Please design the roof of a racing quadcopter's electronics bay. It rests on four 5 mm posts at (±15, ±34) from the body's centre, y toward the tail, and is held by an M3 screw from above into each.

A fin stands on it, fixed by the two front screws. When the craft lands upside down, the fin presses the plate with 230 N at (0, 4) and pulls up on the front pair of screws with 30 N. The plate must not stay bent. The nearest connector below it, near the centre line, is 1.8 mm away.

Light plugs sit just below, beyond 8 mm either side of the centre line and between y = -4 and 8. The pilot should see and reach them with the plate on. Annual need: 300.

Four supports and one load near the middle make this a short beam, 68 mm between posts. It is laser-cut from 2 mm aluminium 7075-T6, chosen for its yield of about 500 MPa.

The waist is 12.4 mm wide, which leaves the light plugs open on both sides. With hinged ends the landing would put 230 x 38 x 30/68 = 3,860 N mm into it, or 466 MPa. With built-in ends it would be 230 MPa. The screwed ends lie between, so the plate should spring back, but the margin and the sag toward the connector need a load test.

From the waist the outline flares in large radii to an ear of about 4 mm radius round each screw, so there is no sharp corner near the loaded section. The two diamond openings sit at y = ±20.5, where the bending moment is less than half its peak.

CAD program (build123d, mm):

```python
"""Top plate."""

import math
from build123d import *

PLATE_T = 2
M3_HOLE = 3.2
POST_X, POST_Y = 15, 34
EAR_R = 4  # plate round each standoff screw
TOP_WAIST = 6.2
VENT_Y, VENT_R = 20.5, 7  # diamonds in the top plate
CORNERS = [(-1, -1), (1, -1), (1, 1), (-1, 1)]
POSTS = [(sx * POST_X, sy * POST_Y) for sx, sy in CORNERS]


def outline(corners):
    """A face through corners (x, y, radius)."""
    with BuildSketch() as sketch:
        Polygon(*[c[:2] for c in corners], align=None)
        for x, y, radius in corners:
            if radius:
                fillet(sketch.vertices().sort_by_distance((x, y, 0))[0], radius)
    return sketch.sketch


def both_sides(half):
    """Corners of the +x half, front to rear, and their mirror images."""
    return half + [(-x, y, r) for x, y, r in reversed(half) if x]


def four_ways(quarter):
    """Corners of the rear +x quarter, from the side to the rear, mirrored both ways."""
    return both_sides([(x, -y, r) for x, y, r in reversed(quarter) if y] + quarter)


def ear(x, y, radius, start, end):
    """Two corners that wrap an outline round a screw, from one outward direction to another."""
    step = math.radians(end - start) / 4
    turns = [math.radians(start) + k * step for k in (1, 3)]
    return [(x + radius * math.cos(a) / math.cos(step), y + radius * math.sin(a) / math.cos(step), radius - 0.2) for a in turns]


with BuildPart() as plate:
    with BuildSketch():
        add(outline(four_ways([(TOP_WAIST, 15, 35), *ear(POST_X, POST_Y, EAR_R, -36, 113), (0, POST_Y - 2, 18)])))
        with Locations((0, VENT_Y), (0, -VENT_Y)):
            RectangleRounded(VENT_R * math.sqrt(2), VENT_R * math.sqrt(2), 2.5, rotation=45, mode=Mode.SUBTRACT)
    extrude(amount=PLATE_T)
    with Locations(*POSTS):
        Hole(M3_HOLE / 2)

result = plate.part
```
